A spare bending shoe of 32 kg hangs on a horizontal peg at the back of a wheeled machine. Design the catch that stops it from sliding off when the machine is tipped or laid on its back, where the full 320 N bears on the catch. It must fall shut by itself, and one hand must be able to turn it out of the way.

Datum: the peg's axis and its open end face. The peg is a tube, 75 mm outside and 59 mm inside; the shoe's bore is 75.6 mm. Inside the peg is a fixed hinge tube, 20 mm outside, 12.5 mm bore and 30 mm long. Its axis is parallel to the peg's and 19.5 mm below it. Its ends lie 9.8 and 39.8 mm in from the end face. When open, the catch must stay within the peg's outline. Dry sites; 1,000 a year.

A bent rod does nearly the whole job: one leg turns in the hinge tube, the other hangs behind the peg and falls shut by its own weight, as long as a stop on the peg keeps it from straight up. I use 12 mm rod in the 12.5 mm bore.

The hanging leg reaches 44 mm below the hinge axis, so it stands 26 mm below the peg and blocks the shoe. Turned straight up, it could balance: its weight acts only 10 mm from the hinge axis, and a friction of 0.3 holds it within 10° of upright. So I ask the peg's designer for a stop: a 12 mm rod, 42 mm long, welded along the top of the peg's bore and standing 17 mm out of the end face, as far as the leg's outer side. Its axis lies 43 mm above the hinge axis, so it halts the leg 16° short of upright on either side, and from there the leg falls shut. Held against the stop, the leg stays within 28 mm of the peg's axis, inside the 37.5 mm radius, and the shoe passes. A hand need hold it up only until the shoe's bore is over it. With 320 N at the very tip, 14 N m over 170 mm³ is 83 MPa.

The bend has a 20 mm centreline radius, so its inside radius of 14 mm exceeds the rod's diameter and soft C10C wire steel takes it cold. The bend stops the rod on one side of the hinge. A 4 mm cross hole, 6.5 mm from the inner end, takes a spring pin that stops it on the other. Laid flat, only friction keeps it shut. It is zinc-plated.

The part in CadQuery (millimetres):

```python
"""Keeper, hanging shut. Y points out of the peg and Z up; the origin is on the hinge axis, 19.5 mm below the peg's axis and 11 mm out from its end face."""

import cadquery as cq

PIN_CHAMFER = 0.8
KEEPER_D, KEEPER_R, KEEPER_L, KEEPER_DROP, KEEPER_HOLE = 12, 20, 60, 44, 6.5
SPRING_PIN_D = 4

path = (
    cq.Workplane("YZ")
    .moveTo(-KEEPER_L, 0)
    .lineTo(-KEEPER_R, 0)
    .tangentArcPoint((0, -KEEPER_R), relative=False)
    .lineTo(0, -KEEPER_DROP)
    .wire()
)

keeper = (
    cq.Workplane("XZ", origin=(0, -KEEPER_L, 0))
    .circle(KEEPER_D / 2)
    .sweep(path)
    .faces("%PLANE")
    .edges()
    .chamfer(PIN_CHAMFER)
)

spring_pin_hole = (
    cq.Workplane("XY", origin=(0, KEEPER_HOLE - KEEPER_L, 0))
    .circle(SPRING_PIN_D / 2)
    .extrude(KEEPER_D, both=True)
)

result = keeper.cut(spring_pin_hole)
```
